The underside of a robot's base is open, so that a motor and belt can be fitted from below. This part closes it.

Datum: the plane on which the base stands, and the upright axis; x forward.

- Recess in the underside, 4.5 mm deep: a circle of radius 92 mm joined with a box that reaches back to x = -101.5 mm, y = ±65.5 mm, corner radius 20 mm.
- The opening inside it is 9.5 mm smaller all round.
- Twelve M3 threads: eight at radius 87.5 mm, from -119 to 119° in steps of 34°; two at x = -80, y = ±60.5 mm; two at x = -96.5, y = ±24 mm.
- Gasket: 0.8 mm when tightened.
- Button-head screws, heads 1.65 mm high. Nothing may touch the surface below.
- IP67, no load but water pressure. Removed for service.
- 400 needed yearly.

Depth is the tight dimension here. Of the recess's 4.5 mm, the gasket takes 0.8 and the screw heads 1.65, which leaves 2.05 mm for the cover and any clearance. I use 1.52 mm sheet, so the heads end 0.53 mm above the standing plane.

That sheet is also stiff enough. The screws on the round part stand 2 × 87.5 × sin 17° = 51 mm apart, and the gasket is soft, so the edge between them stays pressed down.

DC01 steel, laser cut, is the plain choice for a flat part with twelve holes; no tool is needed and the outline costs nothing extra. It is tumbled, so that the edge does not cut the gasket or a fitter's hand, and zinc plated, since nobody sees it but coolant may reach it.

The outline follows the recess with half a millimetre of play all round. Holes of 3.4 mm let the cover find its place on all twelve screws.

The part in CadQuery (millimetres):

```python
"""Bottom cover."""

import math
import cadquery as cq

WALL = 4.5  # housings
GASKET = 0.8
BASE_D = (174, 166)  # at the foot, at the rim
REAR_X = -105
REAR_W = 124
CLEARANCE = {3: 3.4, 4: 4.5, 5: 5.5, 6: 6.6, 8: 9, 10: 11, 12: 13.5}


def polar(r, angle, about=(0, 0)):
    return about[0] + r * math.cos(math.radians(angle)), about[1] + r * math.sin(math.radians(angle))


def grid(us, vs, about=(0, 0)):
    return [(about[0] + u, about[1] + v) for u in us for v in vs]


def both(half):
    return -half, half


SHEET = 1.52
REAR_WALL = 13
REAR_ROOM = ((REAR_X + REAR_WALL, -30), both(REAR_W / 2 - 6), 6)
BOTTOM_Z, BOTTOM_LAND = 4.5, 9  # the bottom cover lies in a recess
BOTTOM_SCREWS = [*(polar(87.5, a) for a in range(-119, 120, 34)), *grid((-80,), both(60.5)), *grid((-96.5,), both(24))]
SEAT = BOTTOM_Z - GASKET - SHEET


def bottom_plate(land):
    """The opening under the base, with a land of that width round it."""
    (rear, front), (right, left), r = REAR_ROOM
    plane = cq.Workplane("XY", origin=(0, 0, SEAT))
    room = (
        plane.center((rear - land + front) / 2, (right + left) / 2)
        .rect(front - rear + land, left - right + 2 * land)
        .extrude(SHEET)
        .edges("|Z")
        .fillet(r + 1.5 * land)
    )
    return plane.circle(BASE_D[0] / 2 - WALL + land).extrude(SHEET).union(room)


result = (
    bottom_plate(BOTTOM_LAND)
    .faces(">Z")
    .workplane(origin=(0, 0, 0))
    .pushPoints(BOTTOM_SCREWS)
    .hole(CLEARANCE[3])
)
```
